This is the white lower cover round the tail of an indoor robot. Datum: floor under the drive axle's middle; x sideways, y rearward.

- Posts at both sides, outer faces x ±237, take M4 screws at y 222.5, z 65 and 215.
- Side panels end at y 214. A separate upper cover begins at z 236, and the robot's underside is at z 23.
- A control plate's rear face lies at y 247.
- Reached from outside: a battery hatch, x ±112, z 33 to 178; a charging block, 90 x 28 mm, at z 205; switch and socket heads up to 30 mm across at x ±75 and ±120, z 205; knobs of 32 mm at x ±190, z 160.
- A speaker sounds at x 170, z 205.
- Two sensors snap into 19 mm holes, in walls of 2 to 4 mm, at x ±160, z 130.
- 100 a year, with little money for tooling.

The cover is a plain band with two corners and many holes. I cut it flat from 3 mm white ABS, holes included, and bend it hot over a form of 17 mm radius, which gives the corners 20 mm outside. That needs no mould, and 3 mm suits the sensors' clips.

Its inner faces lie on the posts at x ±237 and right behind the control plate at y 247, so caps and knobs stand outside, where hands find them; the start button stays flush in its opening. It runs from z 23 to 235, which leaves a 1 mm seam under the upper cover, and another to the side panels.

The hatch opening has 2 mm of play and is open at the bottom, so hatch and battery come out with the shell in place. The round openings are 36 mm, which clears the 32 mm knobs.

The weak place is the strip above the hatch, only 7 mm high under the round openings at x ±75. It carries nothing, but the shell must be handled with care while it is off.

CAD program (CadQuery, mm):

```python
"""Rear shell."""

import cadquery as cq

HALF = 240
TAIL = 250
CORNER = 20
WALL = 3  # plastic covers
REAR_SEAM = 215
SEAM_GAP = 1
VISOR_Z = 236
SONAR_Z = 130
SONAR_HOLE = 19
BASE_Z = 23
POST_L = 30
RELEASE_AT = (190, 160)
HATCH_HALF = 112
HATCH_Z = (33, 178)
HATCH_PLAY = 2
REAR_SCREW_Z = (65, 215)
REAR_SONAR_X = 160
PANEL_PARTS, CONTROLS_Z, FINGER_HOLE = {"start": 75, "main": -75, "data": -120, "charge": 120}, 205, 36
SPEAKER_X = 170
DOCK = (90, 28, 15)
CLEAR = {3: 3.4, 4: 4.5, 5: 5.5, 6: 6.6, 8: 9}
SIDES = (1, -1)
REAR_SCREW_Y = REAR_SEAM + POST_L / 4


def pair(dx, ys):
    """Points on both sides of the centre line, the left ones first."""
    return [(s * dx, y) for s in SIDES for y in ys]


CONTROLS, RELEASES = [(x, CONTROLS_Z) for x in PANEL_PARTS.values()], pair(RELEASE_AT[0], RELEASE_AT[1:])


def body(inset=0):
    """The body behind the rear seam, inset at the sides and the tail."""
    return (
        cq.Workplane("XY", origin=(0, REAR_SEAM, BASE_Z))
        .box(
            2 * (HALF - inset),
            TAIL - inset - REAR_SEAM,
            VISOR_Z - SEAM_GAP - BASE_Z,
            centered=(True, False, False),
        )
        .edges("|Z and >Y")
        .fillet(CORNER - inset)
    )


hatch = (
    cq.Workplane("XZ")
    .rect(2 * (HATCH_HALF + HATCH_PLAY), 2 * (HATCH_Z[1] + HATCH_PLAY))
    .extrude(-TAIL)
    .edges("|Y")
    .fillet(10)
)
dock = (
    cq.Workplane("XZ")
    .center(0, CONTROLS_Z)
    .rect(DOCK[0] + 2 * HATCH_PLAY, DOCK[1] + 2 * HATCH_PLAY)
    .extrude(-TAIL)
    .edges("|Y")
    .fillet(5)
)
finger_holes = (
    cq.Workplane("XZ")
    .pushPoints([*CONTROLS, *RELEASES, (SPEAKER_X, CONTROLS_Z)])
    .circle(FINGER_HOLE / 2)
    .extrude(-TAIL)
)
sonar_holes = (
    cq.Workplane("XZ")
    .pushPoints(pair(REAR_SONAR_X, [SONAR_Z]))
    .circle(SONAR_HOLE / 2)
    .extrude(-TAIL)
)
screw_holes = (
    cq.Workplane("YZ")
    .pushPoints([(REAR_SCREW_Y, z) for z in REAR_SCREW_Z])
    .circle(CLEAR[4] / 2)
    .extrude(HALF + WALL, both=True)
)

result = (
    body()
    .cut(body(WALL))
    .cut(hatch)
    .cut(dock)
    .cut(finger_holes)
    .cut(sonar_holes)
    .cut(screw_holes)
)
```
